We need the front plate of a sealed camera housing, four to a robot and 120 a year. Behind it is a housing 104 mm wide, from 33 mm above the lens axis to 35 mm below, with its lower corners cut back to a 64 mm wide foot. It has M4 threads at x = ±44, z = 26 and x = ±28, z = -28, and a gasket round its mouth. The plate carries the camera block, up to 0.26 kg, by two M3 screws at x = ±16, z = -16. The block's lens barrel, 31.9 mm across, and two lamp barrels of 19.9 mm at x = ±32, z = 6 push through from behind. Each barrel has an O-ring of 1.5 mm cord in a groove centred 3.2 mm from the plate's rear face. Rain and jets of water strike the front.

The three O-rings seal on this plate's bores, so the bores decide how it is made. The outline is laser-cut from 6.35 mm 6061-T6, but a laser edge is too rough and tapered for a seal. The lens bore of 32 mm and the lamp bores of 20 mm are therefore bored and reamed.

The thickness puts each O-ring at the middle of its bore, with a full land on both sides. A 0.5 mm chamfer at the rear leads the rings in as the barrels are pushed through. Between lens and lamp bores 6.6 mm of metal remains.

The block's M3 screws pass 3.4 mm holes from the front, so camera and plate come off as one unit. These two holes open inside the gasket and have no O-ring, so their screws are fitted with non-setting sealant under the heads; dry, they would let water in. Four 4.5 mm holes take the housing's M4 screws. The outline matches the housing, so no edge stands proud.

CAD program (FreeCAD, mm):

```python
"""Camera face."""

from math import sin, tan
import FreeCAD as App
import Part
from FreeCAD import Vector

T6 = 6.35
CLEAR = {3: 3.4, 4: 4.5, 5: 5.5, 6: 6.6, 8: 9, 10: 11}
LEAD_IN = 0.5
NY = Vector(0, -1, 0)
SIDES = (1, -1)


def grid(firsts, seconds):
    return [(a, b) for a in firsts for b in seconds]


def both(*sizes):
    return [side * size for size in sizes for side in SIDES]


CAMERA = [(52, 33, 10), (-52, 33, 10), (-52, -5, 10), (-32, -35, 10), (32, -35, 10), (52, -5, 10)]
LENS_D = 32
LAMP_D = 20
LAMPS = grid(both(32), [6])
FACE_SCREWS, BLOCK_SCREWS = grid(both(44), [26]) + grid(both(28), [-28]), grid(both(16), [-16])


def at_y(y, points):
    return [Vector(x, y, z) for x, z in points]


def closed(arcs):
    """A face from three-point arcs, joined by straight lines."""
    edges = []
    for this, after in zip(arcs, arcs[1:] + arcs[:1]):
        edges.append(Part.Arc(*this).toShape())
        edges.append(Part.makeLine(this[-1], after[0]))
    return Part.Face(Part.Wire(edges))


def outline(*corners):
    """A face through corners (x, z, radius), each one rounded."""
    points, arcs = at_y(0, [c[:2] for c in corners]), []
    for k, (corner, p) in enumerate(zip(corners, points)):
        r = corner[2]
        a = (points[k - 1] - p).normalize()
        b = (points[(k + 1) % len(points)] - p).normalize()
        half = a.getAngle(b) / 2
        middle = (a + b).normalize()
        arcs.append([p + a * (r / tan(half)), p + middle * (r / sin(half) - r), p + b * (r / tan(half))])
    return closed(arcs)


def holes(shape, points, way, diameter, depth):
    """Holes into the face that looks that way."""
    for p in points:
        shape = shape.cut(Part.makeCylinder(diameter / 2, depth, p, -way))
    return shape


def seats(shape, points, way, diameter, depth):
    """Holes with a lead-in chamfer."""
    mouth = diameter + 2 * LEAD_IN
    shape = holes(shape, points, way, diameter, depth)
    for p in points:
        shape = shape.cut(Part.makeCone(mouth / 2, diameter / 2, LEAD_IN, p, -way))
    return shape


def camera_plate():
    plate = outline(*CAMERA).extrude(Vector(0, T6, 0))
    return holes(plate, at_y(0, FACE_SCREWS), NY, CLEAR[4], T6)


face = camera_plate()
face = seats(face, [Vector(0, 0, 0)], NY, LENS_D, T6)
face = seats(face, at_y(0, LAMPS), NY, LAMP_D, T6)
face = holes(face, at_y(0, BLOCK_SCREWS), NY, CLEAR[3], T6)

result = face
Part.show(result)
```
